This base plate carries the moving half of a press tool under a ram with M24 T-slots at x = ±311 mm, taking 300 kN of cutting force; 12 are needed a year. From its middle, 332 × 386 plate packs centre on x = -333, 0, 333, with M10 screws at (-92,±172), (70,±172) and 10 mm dowels at (-45,-175), (35,175) from each centre, plus M10 at (-290,±20), (43,±20), (376,±20); 50 mm posts pass at (-467,±257), (485,-257), (475,257), their housings using M8 at (±54,±27) and 8 mm dowels at (±54,0), while lugs at (±366,±263) use M8 at (0,±19). Bolts with 12 mm shoulders and 18 × 9 heads, seated 26 mm below the face, retreat 13 mm at (-474,±127), (-334,±170), (-220,±155), (-73,±142), (75,±142), (260,±150), (412,±150); M6 cutter screws enter from behind at (450,±18), (243,±89.5), (287,±89.5), (-31,±24), (-31,±64), (-475,0), and 25 mm springs sink 38 mm at (-327,0), (-401,0). The ledge beside the packs has M10 taps at (-222,-244), (216,-244), and 7 mm holes 22 mm deep at (84,-244), (138,-264).

The retreating bolt heads set the thickness: 26 mm to their seats, 9 mm of head and 13 mm of travel make 48 mm. I take 50 mm, which keeps the heads 2 mm inside the back.

The ram backs the plate and nothing slides on it, so mild steel S235 is enough. It is milled and bored from plate, with both faces ground. At 1,142 × 606 mm it holds the packs and the post housings outside them.

Four open slots, 28 mm wide, take the M24 bolts from the edge. Posts pass through 53 mm holes, and a groove 8 mm wide and 3 mm deep in the back vents each to the end of the plate. Cutter screws get 11 mm holes right through, so their heads pass and a cutter can be released from behind. The spring pockets leave a 12 mm floor. Dowel holes are 22 mm deep, with 6 mm holes behind for driving the dowels out. They are reamed at assembly, together with those of the packs and housings, once the housings stand on their posts and the cutters in their die.

CAD program (FreeCAD, mm):

```python
"""Shoe, drawn face up: its back, which goes against the ram, lies on z = 0."""

import math

import FreeCAD as App
import Part
from FreeCAD import Vector


def both(*places):
    """Places on both sides of the plate's long centre line, y = 0."""
    return [(x, side * y) for x, y in places for side in (-1, 1)]


def around(places, offsets):
    return [(x + dx, y + dy) for x, y in places for dx, dy in offsets]


SHOE_L, SHOE_W, SHOE_T = 1142, 606, 50
PLATE_L = 332
SEAM = 1
RISER_T = 20
BACKING_T = 20
HOLDER_T = 22
GAP = 32
BACKING_Z = SHOE_T + RISER_T
HOLDER_Z = BACKING_Z + BACKING_T
STRIPPER_Z = HOLDER_Z + HOLDER_T + GAP
PITCH, FIRST_STATION = 74, 450
STATION = [FIRST_STATION - n * PITCH for n in range(14)]
BETWEEN = [x - PITCH / 2 for x in STATION]
COUNTERBORE = {6: 11, 8: 14, 10: 17.5}
TAP_DEPTH = 24
DOWEL_DEPTH = 22
DOWEL_D = 10
KNOCKOUT_D = 6
SHORT_DOWEL_D = 8
DOWEL_TIGHT = -0.01
BOLT_L = 120
BOLT_HOLE = 14
BOLT_WELL_D = 20
BOLT_SEAT_Z = STRIPPER_Z - BOLT_L
SPRING_HOLE = 26
HEAD_H = 5
SIDE_PUNCH = (BETWEEN[2], 89.5)
SIDE_SCREWS = [(-22, 0), (22, 0)]
SLIT_PUNCH = (BETWEEN[6], 44)
SLIT_SCREWS = [(0, -20), (0, 20)]
PARTING_PUNCH = (BETWEEN[12], 0)
PARTING_SCREWS = [(0, 0)]
RIB_DIE, RIB_SCREWS = (STATION[0], 0), [(0, -18), (0, 18)]
PILOT_SPRING_L = 127
PILOT_SPRING_Z = STRIPPER_Z - HEAD_H - PILOT_SPRING_L
POST_HOLE = 53
GUIDES = [*both((-467, 257)), (485, -257), (475, 257)]  # one is off the rectangle, so that the halves close one way only
VENT_W, VENT_DEPTH = 8, 3  # in the shoe's back, from each post hole to the end
FLANGE_SCREWS, FLANGE_DOWELS = both((-54, 27), (54, 27)), [(-54, 0), (54, 0)]
LUGS, LUG_SCREWS = both((-366, 263), (366, 263)), both((0, 19))
SHOE_CORNER, SHOE_CHAMFER = 22, 2
SLOT_X, SLOT_W, SLOT_DEPTH, SLOT_MOUTH = 311, 28, 66, 11  # for M24 T-bolts
LEDGE_TAPS, LEDGE_HOLES, LEDGE_HOLE_D = [(-222, -244), (216, -244)], [(84, -244), (138, -264)], 7


class Section:
    """The places of the shoe's holes for one plate pack, a third of the die."""

    def __init__(self, x, through_bolts, inner_screw_x, profiles, blind_bolts=(), sprung_pilots=()):
        middle = [(x, 0)]
        self.bolts = [*through_bolts, *blind_bolts]
        self.screws = around(middle, both((-92, 172), (70, 172))) + both((inner_screw_x, 20))
        self.dowels = around(middle, [(-45, -175), (35, 175)])
        self.sprung_pilots = sprung_pilots
        self.punch_screws = [p for place, offsets in profiles for p in around([place], offsets)]


FORM = Section(
    x=-PLATE_L - SEAM, through_bolts=both((-474, 127), (-334, 170)),
    blind_bolts=both((-220, 155)),  # they hold the pack's sprung plate level at its inner end
    inner_screw_x=STATION[10],
    sprung_pilots=[(x, 0) for x in BETWEEN[10:12]], profiles=[(PARTING_PUNCH, PARTING_SCREWS)])
TRIM = Section(
    x=0, through_bolts=both((-73, 142), (75, 142)), inner_screw_x=BETWEEN[5],
    profiles=[(p, SLIT_SCREWS) for p in both(SLIT_PUNCH)])
PIERCE = Section(
    x=PLATE_L + SEAM, through_bolts=both((260, 150), (412, 150)), inner_screw_x=STATION[1],
    profiles=[(RIB_DIE, RIB_SCREWS), *[(p, SIDE_SCREWS) for p in both(SIDE_PUNCH)]])
SECTIONS = (FORM, TRIM, PIERCE)

BOLTS = [p for s in SECTIONS for p in s.bolts]
SCREWS = [p for s in SECTIONS for p in s.screws]
DOWELS = [p for s in SECTIONS for p in s.dowels]
PUNCH_SCREWS = [p for s in SECTIONS for p in s.punch_screws]


def holes(places, d, z=0, height=SHOE_T):
    """Cylinders to cut, from z upwards; through, without a height."""
    return [Part.makeCylinder(d / 2, height, Vector(x, y, z)) for x, y in places]


def top_holes(places, d, depth):
    """Cylinders to cut from the top face down."""
    return holes(places, d, SHOE_T - depth, depth)


def slot(x, side):
    """A T-bolt slot with a flared mouth, open to the side."""
    half = SLOT_W / 2
    mouth = half + SLOT_MOUTH
    edge = SHOE_W / 2

    def point(dx, inwards):
        return Vector(x + dx, side * (edge - inwards), 0)

    end = SLOT_DEPTH - half
    outline = Part.makePolygon([
        point(half, end), point(half, SLOT_MOUTH), point(mouth, 0), point(mouth, -SLOT_MOUTH),
        point(-mouth, -SLOT_MOUTH), point(-mouth, 0), point(-half, SLOT_MOUTH), point(-half, end)])
    arc = Part.Arc(point(-half, end), point(0, SLOT_DEPTH), point(half, end)).toShape()
    return Part.Face(Part.Wire(outline.Edges + [arc])).extrude(Vector(0, 0, SHOE_T))


def vent(x, y):
    end = math.copysign(SHOE_L / 2 + VENT_W, x)
    return Part.makeBox(abs(end - x), VENT_W, VENT_DEPTH, Vector(min(x, end), y - VENT_W / 2, 0))


shoe = Part.makeBox(SHOE_L, SHOE_W, SHOE_T, Vector(-SHOE_L / 2, -SHOE_W / 2, 0))
corners = [e for e in shoe.Edges if abs(e.CenterOfMass.z - SHOE_T / 2) < 1]
shoe = shoe.makeChamfer(SHOE_CORNER, corners)
rims = [e for e in shoe.Edges if abs(e.CenterOfMass.z - SHOE_T / 2) > SHOE_T / 2 - 1]
shoe = shoe.makeChamfer(SHOE_CHAMFER, rims)

shoe = shoe.cut([slot(x, side) for x in (-SLOT_X, SLOT_X) for side in (-1, 1)])
shoe = shoe.cut(holes(GUIDES, POST_HOLE))
shoe = shoe.cut([vent(x, y) for x, y in GUIDES])
shoe = shoe.cut(holes(PUNCH_SCREWS, COUNTERBORE[6]))  # a profile punch is changed without disturbing the plates
shoe = shoe.cut(top_holes(FORM.sprung_pilots, SPRING_HOLE, SHOE_T - PILOT_SPRING_Z))
shoe = shoe.cut(holes(BOLTS, BOLT_HOLE))
shoe = shoe.cut(holes(BOLTS, BOLT_WELL_D, 0, BOLT_SEAT_Z))
shoe = shoe.cut(top_holes(SCREWS + LEDGE_TAPS, 10, TAP_DEPTH))
shoe = shoe.cut(top_holes(around(GUIDES, FLANGE_SCREWS) + around(LUGS, LUG_SCREWS), 8, TAP_DEPTH))
shoe = shoe.cut(top_holes(DOWELS, DOWEL_D + DOWEL_TIGHT, DOWEL_DEPTH))
shoe = shoe.cut(top_holes(around(GUIDES, FLANGE_DOWELS), SHORT_DOWEL_D + DOWEL_TIGHT, DOWEL_DEPTH))
shoe = shoe.cut(holes(DOWELS + around(GUIDES, FLANGE_DOWELS), KNOCKOUT_D))
shoe = shoe.cut(top_holes(LEDGE_HOLES, LEDGE_HOLE_D, DOWEL_DEPTH))

result = shoe
Part.show(result)
```
